- Sits between a reducer's output and the faceplate of a welding positioner. It centres the faceplate and keeps the 350 A welding current out of the reducer.
- Datum: the axis and the output's face.
- Output: 158 in diameter, with a centre bore 50 wide and 6 deep, opened to 56.6 at the face for an O-ring.
- Faceplate: hub 172 in diameter, centre bore 50, 12 deep.
- Nine M12 screws cross the joint on radius 60, the first at 90°, in insulating bushes 15.8 in diameter.
- Three 12 mm drive pins cross it on radius 65, the first at 30°. They are pressed into the output and enter insulating bushes in the faceplate.
- Room: the reducer's screw heads begin at radius 90.5.
- The screws press the joint together with 375 kN. Peak torque is 2,500 N m.
- Shop air up to 40 °C, with metal dust; grease on the reducer's side.
- 60 a year.

It has to insulate and centre at once, under heavy pressure. Phenolic laminate does this if it is loaded across its plies, so the disc is turned from sheet, with the plies parallel to the joint. Over the output's face, less the opened bore and the holes, the pressure averages 375,000 / 14,900 = 25 MPa.

The disc is 3 mm thick: enough to insulate, and thin enough to add little settling under the screws. At 176 mm it stands 2 mm past the faceplate's hub all round and 9 mm past the output. This lengthens the path that metal dust would have to bridge, and still clears the screw heads by 2.5 mm.

A 49.96 mm spigot on each side, 5 mm high, enters the 50 mm bores. Nine 16 mm holes take the bushes. The pins pass through 12.4 mm holes, so they never load the thin disc sideways; their torque belongs in the faceplate.

The part in CadQuery (millimetres):

```python
"""Insulating disc. Centres the faceplate on the reducer's output and keeps the welding current out of it."""

import math
import cadquery as cq


def circle(r, count, start=0):
    """Points evenly spaced on a bolt circle."""
    return polar(r, [start + 360 * k / count for k in range(count)])


def polar(r, angles):
    return [(r * math.cos(math.radians(a)), r * math.sin(math.radians(a))) for a in angles]


LEAD = 0.5  # chamfer on the spigots' ends
RV_BORE = 50
RV_OUTPUT_SCREWS = circle(60, 9, 90)
DRIVE_PINS = circle(65, 3, 30)
INSULATOR_D, INSULATOR_T, INSULATOR_SPIGOT = 176, 3, 5
BUSH_HOLE = 16
BUSH_BORE = 12.4


def holes(points, d, depth):
    """Holes that go up from the height 0."""
    return cq.Workplane("XY").pushPoints(points).circle(d / 2).extrude(depth)


def insulator_section():
    """The outline (radius, height) of a turned piece."""
    spigot, top = (RV_BORE - 0.04) / 2, INSULATOR_T + INSULATOR_SPIGOT
    return [(spigot - LEAD, top), (spigot, top - LEAD), (spigot, INSULATOR_T), (INSULATOR_D / 2, INSULATOR_T),
            (INSULATOR_D / 2, 0), (spigot, 0), (spigot, LEAD - INSULATOR_SPIGOT), (spigot - LEAD, -INSULATOR_SPIGOT)]


result = (
    cq.Workplane("XZ")
    .polyline([(0, INSULATOR_T + INSULATOR_SPIGOT), *insulator_section(), (0, -INSULATOR_SPIGOT)])
    .close()
    .revolve(360, (0, 0), (0, 1))
    .cut(holes(RV_OUTPUT_SCREWS, BUSH_HOLE, INSULATOR_T))
    .cut(holes(DRIVE_PINS, BUSH_BORE, INSULATOR_T))
)
```
